A welding power source and its cooler, 51 kg together, stand on a low steel stand that a hand pallet truck picks up from either long side. Two of these parts, one along each long side, carry the deck. The deck is 870 x 378 mm and 3 mm thick, with its underside 107 mm above the floor; a flat 3 mm strip lies on the floor under each part, and all are welded together. The truck's forks are 160 mm wide each and 540 mm over both, entering evenly about the middle of the length. Lowered, they are 85 mm high, and may ride up on the strip. With 300 stands a year, 600 are needed.

The part has to fill 104 mm between floor strip and deck, and let two forks through. I cut it from 3 mm mild steel and bend both ends in by 88 mm. The channel then stands up by itself for welding and holds the deck's corners, with only two bends.

Two windows, 231 and 220 mm wide, clear the forks by at least 6 mm a side. They are open at the bottom and 90 mm high, so their top is 93 mm above the floor. A fork riding on the strip reaches 88 mm.

That leaves a rail 14 mm deep above each window. If half the load, 250 N, stood in the middle of the wider one, it would bend to 250 × 231 / 4 / 98 = 147 MPa. Mild steel yields at 235, and the welded deck stiffens the rail further.

The web also has four 9 mm holes, and each end two of 13 mm.

The part in FreeCAD (millimetres):

```python
"""Stand side. z = 0 (FLOOR) is its lower edge, on the floor strip and 3 above the real floor; y = 0 is the web's outer face."""

import FreeCAD as App
import Part
from FreeCAD import Vector


def folded(x, y, width, depth, height, radius):
    """A block from y toward +y, centred on x, with its two upright edges at y rounded."""
    block = Part.makeBox(width, depth, height, Vector(x - width / 2, y, 0))
    bends = [e for e in block.Edges
             if abs(e.CenterOfMass.z - height / 2) < 1e-3 and abs(e.CenterOfMass.y - y) < 1e-3]
    return block.makeFillet(radius, bends)


STAND_SIZE, STAND_T, STAND_LEG = (870, 378, 110), 3, 88
STAND_WINDOWS = ((-317, -86), (104, 324))
STAND_X = STAND_SIZE[0] / 2
STAND_WEB = STAND_SIZE[2] - 2 * STAND_T
STAND_RAIL, STAND_HOLE_Z = 14, (22, 90)

outer = folded(0, 0, 2 * STAND_X, STAND_LEG, STAND_WEB, 2 * STAND_T)
inner = folded(0, STAND_T, 2 * (STAND_X - STAND_T), STAND_LEG, STAND_WEB, STAND_T)
side = outer.cut(inner)

for x0, x1 in STAND_WINDOWS:
    window = Part.makeBox(x1 - x0, STAND_T, STAND_WEB - STAND_RAIL + 8, Vector(x0, 0, -8))
    window = window.makeFillet(4, [e for e in window.Edges if abs(e.CenterOfMass.y - STAND_T / 2) < 1e-3])
    side = side.cut(window)

for z in STAND_HOLE_Z:
    side = side.cut(Part.makeCylinder(13 / 2, 2 * STAND_X, Vector(-STAND_X, 39, z), Vector(1, 0, 0)))
    for x in (40 - STAND_X, STAND_X - 40):
        side = side.cut(Part.makeCylinder(9 / 2, STAND_T, Vector(x, 0, z), Vector(0, 1, 0)))

result = side.removeSplitter()
Part.show(result)
```
